This block joins a slide's beam to its drive housing. Datum: middle of the mounting plane at the beam's end; y across, z up.

- Beam: M6 threads at (±37.5, 7) and (±42, 60), 5 mm dowels at (±29.5, 7).
- Housing: takes M5 screws from its side at y -42.5 and 32.5, z 25 and 49; 5 mm dowels at y -27 and 17, z 11.5.
- Two belt runs pass through, 32 high about z 37, at y -32 to -27 and 17 to 22. They press the block on the beam with up to 3,200 N.
- A 30 x 25 bumper with M8 stud, at (-8, 45), must project 10 mm towards the carriage. It peaks near 8,600 N.
- A sealing strip ends on top at z 66, under a 53 x 17 clamp with M3 screws at y -10 ± 22.5.
- Three 2.2 mm leads arrive at y 49, z 51 for an M8 plug in the +y side. The plug sits in a 27 x 43 lid with two M3 screws: one 22 mm from the beam at z 51.5, one 8 mm from it at z 18.5.

Only the beam may touch the mounting plane. We build 400 a year.

Everything meets in one block, so it is milled from 6061-T6, 30 mm long and 110 wide, from z 0.5 to 76. The 0.5 mm keeps it off the mounting plane.

The bumper sets the length. It must sink 15 mm to project 10, and the 15 mm left behind it holds the M8 thread. Its 36 mm recess leaves 3 mm around it for the rubber to swell.

Each belt run has a 14 x 38 mm slot, with at least 4 mm at its sides and 3 mm above and below. The M6 heads sink 14 mm, out of the housing's way, with 16 mm of metal under them. At the peak the most loaded of these four screws, the one nearest the bumper, takes 8,600 × 38/53 × 50/84 = 3,700 N.

A notch 54 x 18 mm, cut down to z 66, takes the strip's clamp. In the side, a channel brings the leads to a pocket 22 x 25 x 14 mm for the plug.

The model, in CadQuery:

```python
"""Drive collar."""

import math
import cadquery as cq

BODY_W = 108
BODY_H = 66
GUIDE_Y = -10  # strip and carriage
RAIL_Y = -8
DRIVE_Y = -5  # pulleys, housings and gearbox
BELT_Z = 37
RELIEF = 0.5  # collars and housings stand clear of the body's mounting face
EDGE = 0.5
PORT_Y = (37.5, 42)
PORT_Z = (7, 60)
LOCATOR_Y = 29.5
COLLAR_L, COLLAR_W, COLLAR_TOP, COLLAR_R = 30, 110, 76, 2.5
NOTCH_L, NOTCH_W, NOTCH_R = 18, 54, 6.5
RUN_Y, RUN_W, WINDOW_H, WINDOW_R = 25, 14, 38, 6.5  # a slot for each run of the belt
PORT_SUNK = 14
BUMPER_Z = 45
BUMPER_ROOM, BUMPER_SUNK = 36, 15
DOWEL_D, DOWEL_L, DOWEL_Y = 5, 12, 22
KEEPER_Y = 22.5
CHEEK_SCREW_Z = 11
WALL_SCREW_Y, WALL_SCREW_Z = 37.5, 12
PLUG_X = -COLLAR_L / 2
PLUG_Z = 35
BOX_W, BOX_H, BOX_DEPTH, DUCT_W, DUCT_Z, DUCT_DEPTH = 22, 25, 14, 6.5, (42, 55.5), 14
LID_SCREW = (7, 16.5)
PITCH = {3: 0.5, 4: 0.7, 5: 0.8, 6: 1, 8: 1.25, 12: 1.5}  # M12 is a fine thread
CLEARANCE = {3: 3.4, 4: 4.5, 5: 5.5, 6: 6.6}
COUNTERBORE = {3: 6, 4: 8, 5: 9.5, 6: 11}
DRILL_POINT = 118
EAST = (1, 0, 0)
WEST = (-1, 0, 0)
SOUTH = (0, -1, 0)
DOWN = (0, 0, -1)
BOTH = (-1, 1)


def pocket(centre, size, along, radius):
    """A block with its edges along one axis rounded."""
    return cq.Workplane("XY", origin=centre).box(*size).edges(along).fillet(radius)


def tapped(m, engaged):
    thread_depth = engaged + 1.5 * PITCH[m] + 0.1
    return [(m, thread_depth), (m - PITCH[m], thread_depth + 2 * PITCH[m])]


def before_reaming(d):
    return 0.2 if d <= 13 else 0.5


def reamed(d, depth):
    return [(d, depth), (d - before_reaming(d), depth + 1)]


def holes(points, way, steps, through=False):
    """Cutters for equal holes; steps: each diameter and the depth it reaches."""
    profile, top = [(0, 0)], 0
    for d, depth in steps:
        profile += [(d / 2, top), (d / 2, depth)]
        top = depth
    tip = 0 if through else steps[-1][0] / 2 / math.tan(math.radians(DRILL_POINT / 2))
    profile.append((0, top + tip))
    cutter = cq.Workplane("XZ").polyline(profile).close().revolve(360, (0, 0), (0, 1)).val()
    return cq.Workplane("XY").newObject(
        [cutter.moved(cq.Plane(origin=point, normal=way).location) for point in points]
    )


PORTS = [(-COLLAR_L, j * y, z) for j in BOTH for y, z in zip(PORT_Y, PORT_Z)]
LOCATORS = [(0, j * LOCATOR_Y, PORT_Z[0]) for j in BOTH]
WALL_SCREWS = [
    (-COLLAR_L, DRIVE_Y + j * WALL_SCREW_Y, BELT_Z + k * WALL_SCREW_Z) for j in BOTH for k in BOTH
]
DOWELS = [(-COLLAR_L, DRIVE_Y + j * DOWEL_Y, RELIEF + CHEEK_SCREW_Z) for j in BOTH]
KEEPERS = [(-NOTCH_L / 2, GUIDE_Y + j * KEEPER_Y, BODY_H) for j in BOTH]
LID_THREADS = [(PLUG_X + i * LID_SCREW[0], COLLAR_W / 2, PLUG_Z - i * LID_SCREW[1]) for i in BOTH]

collar = (
    cq.Workplane("XY", origin=(-COLLAR_L, 0, RELIEF))
    .box(COLLAR_L, COLLAR_W, COLLAR_TOP - RELIEF, centered=(False, True, False))
    .edges("|X")
    .fillet(COLLAR_R)
    .faces("<X or >X")
    .edges()
    .chamfer(EDGE)
)

for j in BOTH:
    collar = collar.cut(
        pocket((-COLLAR_L / 2, DRIVE_Y + j * RUN_Y, BELT_Z), (COLLAR_L + 2, RUN_W, WINDOW_H), "|X", WINDOW_R)
    )

bumper_room = (
    cq.Workplane("YZ").center(RAIL_Y, BUMPER_Z).circle(BUMPER_ROOM / 2).extrude(-BUMPER_SUNK)
)
notch = pocket(
    (0, GUIDE_Y, (BODY_H + COLLAR_TOP) / 2), (2 * NOTCH_L, NOTCH_W, COLLAR_TOP - BODY_H), "|Z", NOTCH_R
)
# the leads come out of the beam's end and down into the box
duct = pocket(
    (-DUCT_DEPTH / 2, BODY_W / 2 - 1 - DUCT_W / 2, sum(DUCT_Z) / 2),
    (DUCT_DEPTH, DUCT_W, DUCT_Z[1] - DUCT_Z[0]),
    "|X",
    3,
)
junction_box = pocket(
    (PLUG_X, COLLAR_W / 2 - BOX_DEPTH / 2, PLUG_Z), (BOX_W, BOX_DEPTH, BOX_H), "|Y", 4.5
)
collar = collar.cut(bumper_room).cut(notch).cut(duct).cut(junction_box)

collar = (
    collar
    .cut(holes(PORTS, EAST, [(COUNTERBORE[6], PORT_SUNK), (CLEARANCE[6], COLLAR_L)], through=True))
    .cut(holes(WALL_SCREWS, EAST, tapped(5, 12)))
    .cut(holes(DOWELS, EAST, reamed(DOWEL_D, DOWEL_L / 2)))
    .cut(holes(LOCATORS, WEST, reamed(DOWEL_D, DOWEL_L / 2)))
    .cut(holes([(-BUMPER_SUNK, RAIL_Y, BUMPER_Z)], WEST, [(8, COLLAR_L - BUMPER_SUNK)], through=True))
    .cut(holes(KEEPERS, DOWN, tapped(3, 6)))
    .cut(holes(LID_THREADS, SOUTH, tapped(3, 7)))
)

result = collar
```
